- Joins four guide blocks, a ball nut and the load-carrying top of a slide's carriage; 300 a year.
- Datum: screw axis, midway between the blocks; y toward the motor, z up.
- Blocks: centres x ±31, y ±36, 27 wide, tops at z 7.5, M3 on 20 x 20. Worst block load 1,160 N.
- Nut: flange seat at y −61, body 28 diameter and 37 long, four M5 on a 38 circle at 45°. The screw must be able to centre it.
- Carriage top on z 33: M5 at x ±21, y ±18; 5 mm pins at x ±21, y 0. The pin at −x has a collar, 7 diameter and 2 thick, which must lie below the face.
- A fixed bearing housing, 33 wide and 16.5 high above the axis, enters from the motor end as far as y −15.
- Rollers, 9 diameter, cross at y ±41, z 37.5.
- Buffers strike both ends at z 23.5, x ±17 (motor end) and ±21: 5 kN a pair.
- Sensor flag: M3 at y ±7, z 27, on the side x 27.
- Air must pass through lengthwise.

Nut hole, air passage and outer shape all run lengthwise, so the saddle is a 111 mm length of extruded 6061-T6, machined where it locates.

A boss hangs between the blocks round the nut. On one side it lies against a single master block, which squares the carriage; on the other it clears by 0.3 mm. The nut bore is 29, so the 28 mm nut has 0.5 mm of room all round and the screw can centre it.

The boss ends at y −21. From there a tunnel 36 wide and 18 above the axis swallows the bearing housing with 1.5 mm to spare.

Thin wings, 3 mm thick, reach the blocks' outer screws; the inner ones go down through the 54 mm wide neck. Beyond y ±32 the top is cut down 3.5 mm, which is the gap under the rollers. The air passage is a 22 x 6 slot above the tunnel.

The part in CadQuery (millimetres):

```python
"""Saddle. Here z counts from the slide's underside, 32.5 below the screw axis; x and y are the brief's."""

from math import cos, radians, sin, tan
import cadquery as cq

PITCH = {3: 0.5, 4: 0.7, 5: 0.8, 6: 1, 16: 1.5}
CLEAR = {3: 3.4, 4: 4.5, 5: 5.5}
COUNTERBORE = {3: 6, 4: 8, 5: 9}
DRILL_POINT = 140
LEAD_IN = 0.3
BORE_LEAD_IN = 0.5
GRIP_D = 4.98
COLLAR_SEAT_D = 8
COLLAR_SINK = 2.2
DIE_R = 0.4  # smallest corner of an extrusion
AXIS_Z = 32.5  # screw and motor
SEAT_Z = 27
RAIL_X = 31
BLOCK_W = 27
BLOCK_H = 13
BLOCK_PATTERN, BLOCK_SPACING = (20, 20), 72
BLOCK_Z = SEAT_Z + BLOCK_H
BLOCKS = [(sx * RAIL_X, sy * BLOCK_SPACING / 2) for sx in (1, -1) for sy in (1, -1)]
BLOCK_HOLES = [(x + sx * BLOCK_PATTERN[0] / 2, y + sy * BLOCK_PATTERN[1] / 2) for x, y in BLOCKS for sx in (1, -1) for sy in (1, -1)]
INNER_BLOCK_HOLES = [p for p in BLOCK_HOLES if abs(p[0]) < RAIL_X]
OUTER_BLOCK_HOLES = [p for p in BLOCK_HOLES if abs(p[0]) > RAIL_X]
NUT_PCD = 38
NUT_HOLES = [(NUT_PCD / 2 * cos(radians(a)), AXIS_Z + NUT_PCD / 2 * sin(radians(a))) for a in (45, 135, 225, 315)]
SADDLE_Y, SADDLE_TOP, NECK_X = (-61, 50), 65.5, 27
NUT_BORE = 29  # the nut floats in it, and is centred by the screw before its flange is tightened
WING_X, WING_Z, HAUNCH_X, HAUNCH_Z = 44, 43, 37.5, 45.5
MASTER_X = RAIL_X - BLOCK_W / 2
BOSS_X = {1: MASTER_X, -1: MASTER_X - 0.3}  # the boss lies against a master block, at +x, and clears the other
BOSS_Z, BOSS_END_Y = 14, -21
TUNNEL_X, TUNNEL_Z, TUNNEL_R = 18, 50.5, 6.5
VENT_W, VENT_H, VENT_Z = 22, 6, 56.5
SADDLE_STEP_Y, SADDLE_STEP_Z = 32, 62  # room for the lifting rollers
NUT_THREAD, TOP_THREAD, SADDLE_DOWEL_DEPTH = 12, 11, 9
SUNK_BLOCK_HOLES = [p for p in INNER_BLOCK_HOLES if abs(p[1]) < SADDLE_STEP_Y]
TOP_SCREW_X, TOP_SCREW_Y = 21, 18
TOP_SCREWS = [(sx * TOP_SCREW_X, sy * TOP_SCREW_Y) for sx in (1, -1) for sy in (1, -1)]
TOP_DOWELS = [(TOP_SCREW_X, 0), (-TOP_SCREW_X, 0)]
FLAG_SCREW_Y, FLAG_SCREW_Z, SMALL_THREAD = 7, 59.5, 6.5


def block(x, y0, y1, z0, z1):
    """A box from -x to x, y0 to y1 and z0 to z1."""
    return cq.Workplane("XY").box(2 * x, y1 - y0, z1 - z0, centered=(True, False, False)).translate((0, y0, z0))


def across(y):
    """The cross-section plane at y; it faces -y."""
    return cq.Workplane("XZ", origin=(0, y, 0))


def on_top(z):
    return cq.Workplane("XY", origin=(0, 0, z))


def turned(profile):
    """A body of revolution about z through points (radius, z)."""
    return cq.Workplane("XZ").polyline(profile).close().revolve(360, (0, 0, 0), (0, 1, 0)).val()


def tap_drill(d):
    return round(d - PITCH[d], 2)


def pilot_drill(d):
    return round(d - 0.21, 1)


def point_length(d):
    return d / 2 / tan(radians(DRILL_POINT / 2))


def drilled_depth(d, thread):
    return thread + 2 * PITCH[d]


def tapped_hole(d, thread):
    """A blind thread at its major diameter, with the tap drill's run-out beneath it."""
    r, deep = tap_drill(d) / 2, drilled_depth(d, thread)
    return turned([(0, 0), (d / 2, 0), (d / 2, -thread), (r, -thread), (r, -deep), (0, -deep - point_length(2 * r))])


def dowel_hole(d, depth):
    """A blind reamed hole with its pilot drill's run-out."""
    r, pilot = d / 2, pilot_drill(d) / 2
    return turned([(0, 0), (r + LEAD_IN, 0), (r, -LEAD_IN), (r, -depth), (pilot, -depth), (pilot, -depth - 1), (0, -depth - 1 - point_length(2 * pilot))])


def drill(part, hole, face, points):
    """Takes the hole out of the part at each point of the face."""
    return part.copyWorkplane(face).pushPoints(points).cutEach(lambda loc: hole.moved(loc), True)


def half_section(s):
    """The corners (x, z) or (x, z, radius) of the section on side s."""
    corners = [(BOSS_X[s], BOSS_Z, 3), (BOSS_X[s], BLOCK_Z), (WING_X, BLOCK_Z), (WING_X, WING_Z, DIE_R), (HAUNCH_X, WING_Z, DIE_R),
               (HAUNCH_X, HAUNCH_Z, 1), (NECK_X, HAUNCH_Z, 2), (NECK_X, SADDLE_TOP)]
    return [(s * x, *rest) for x, *rest in corners[::s]]


nut_face, end = SADDLE_Y
length = end - nut_face

# extrusion
section = half_section(1) + half_section(-1)
saddle = across(end).polyline([c[:2] for c in section]).close().extrude(length)
for x, z, *radius in section:
    if radius:
        corner = cq.selectors.NearestToPointSelector((x, (nut_face + end) / 2, z))
        saddle = saddle.edges(corner).fillet(radius[0])
saddle = saddle.cut(across(end).center(0, AXIS_Z).circle(NUT_BORE / 2).extrude(length))
saddle = saddle.cut(across(end).center(0, VENT_Z).rect(VENT_W, VENT_H).extrude(length).edges("|Y").fillet(2))

# the boss ends short of the drive end
saddle = saddle.cut(block(WING_X, BOSS_END_Y, end, 0, BLOCK_Z))

# Room for the fixed bearing housing at the drive end of the travel.
tunnel = block(TUNNEL_X, BOSS_END_Y, end, BLOCK_Z, TUNNEL_Z).edges("|Z and <Y").fillet(TUNNEL_R)
saddle = saddle.cut(tunnel)

for y0, y1 in ((SADDLE_STEP_Y, end), (nut_face, -SADDLE_STEP_Y)):
    saddle = saddle.cut(block(WING_X, y0, y1, SADDLE_STEP_Z, SADDLE_TOP))

# nut
bore_mouth = turned([(0, 0), (NUT_BORE / 2 + BORE_LEAD_IN, 0), (NUT_BORE / 2, -BORE_LEAD_IN), (0, -BORE_LEAD_IN)])
saddle = drill(saddle, bore_mouth, across(nut_face), [(0, AXIS_Z)])
saddle = drill(saddle, tapped_hole(5, NUT_THREAD), across(nut_face), NUT_HOLES)

# block screws
saddle = (
    saddle
    .copyWorkplane(on_top(SADDLE_TOP)).pushPoints(SUNK_BLOCK_HOLES).hole(COUNTERBORE[3], SADDLE_TOP - SADDLE_STEP_Z)
    .copyWorkplane(on_top(SADDLE_STEP_Z)).pushPoints(INNER_BLOCK_HOLES).hole(CLEAR[3], SADDLE_STEP_Z - BLOCK_Z)
    .copyWorkplane(on_top(WING_Z)).pushPoints(OUTER_BLOCK_HOLES).hole(CLEAR[3], WING_Z - BLOCK_Z)
)

# top screws and dowels
saddle = drill(saddle, tapped_hole(5, TOP_THREAD), on_top(SADDLE_TOP), TOP_SCREWS)
saddle = saddle.copyWorkplane(on_top(SADDLE_TOP)).pushPoints(TOP_DOWELS[1:]).hole(COLLAR_SEAT_D, COLLAR_SINK)
dowel = dowel_hole(GRIP_D, SADDLE_DOWEL_DEPTH)
saddle = drill(saddle, dowel, on_top(SADDLE_TOP), TOP_DOWELS[:1])
saddle = drill(saddle, dowel, on_top(SADDLE_TOP - COLLAR_SINK), TOP_DOWELS[1:])

# flag screws
flank = cq.Workplane("YZ", origin=(NECK_X, 0, 0))
saddle = drill(saddle, tapped_hole(3, SMALL_THREAD), flank, [(FLAG_SCREW_Y, FLAG_SCREW_Z), (-FLAG_SCREW_Y, FLAG_SCREW_Z)])

result = saddle
```
